- Extends a compressor's hollow shaft down into the oil, so that pressure in the shell can push oil up to the bearings.
- It turns with the shaft at 2,900 rpm.
- Datum: the shaft's lower end face, z up. The face is flat to 18 mm diameter and has a central hole, 10 mm wide and 13 mm deep. The oil way further up is 6 mm wide.
- The cooler draws oil from the same sump, through a mouth centred at z = -44. The bearings must still get oil when the level has sunk to there, with some 15 mm in reserve.
- Below, a ring magnet of 32 mm diameter, with its top at z = -73, gathers iron dust. That dust must not be sucked up.
- Oil at about 80 °C; no access after assembly.
- 300 a year.

Length is the choice that counts. The mouth lies 62 mm under the shaft, which is 18 mm below the cooler's intake and 11 mm above the magnet. The bearings keep their reserve, and the dust stays where it is caught.

It is a piece of S235 precision tube, 12 mm outside and 6 mm inside, the same bore as the shaft's oil way. Only the spigot needs real turning.

The spigot is 10.04 mm for a 10 mm hole, and the press fit is all that holds it. Its first millimetre tapers from 9.44 mm, so it enters straight. It is 12 mm long in a hole of 13 mm, so the 1 mm shoulder closes on the shaft's end before the spigot touches the bottom.

Spinning does it no harm. The part weighs about 46 g, and if it ran 0.1 mm off centre, 0.046 kg × 0.0001 m × (304 rad/s)² = 0.4 N would pull on it.

CAD program (OpenSCAD, mm):

```openscad
// Oil pickup. z = 0 is its mouth, with z up; the shaft's lower end face, the brief's datum, lies at z = 62.
// shaft_z and pickup_z are the heights of that face and of the mouth over the floor that the machine stands on.

$fn = 96;

press = 0.04;  // a pressed part begins 0.6 smaller, over the length of lead_in
lead_in = 1;
oil_way = 6;
shaft_z = 162;
pickup_z = 100;
pickup_tube = 12;
pickup_d = 10;
pickup_in = 12;

pickup_shoulder = shaft_z - pickup_z;

// The outline of a pressed end at z, which grows to d upward, or downward if way is -1.
function lead_in(d, z, way = 1) = [[d - 0.6, z], [d, z + way * lead_in]];

pickup_spigot = [
    each lead_in(pickup_d + press, pickup_shoulder + pickup_in, -1),
    [pickup_d + press, pickup_shoulder]
];

// Revolves an outline of [diameter, z] about z.
module turned(points) {
    rotate_extrude()
        polygon([for (p = points) [p[0] / 2, p[1]]]);
}

module pickup() {
    turned([
        [oil_way, pickup_shoulder + pickup_in],
        each pickup_spigot,
        [pickup_tube, pickup_shoulder],
        [pickup_tube, 0],
        [oil_way, 0]
    ]);
}

pickup();
```
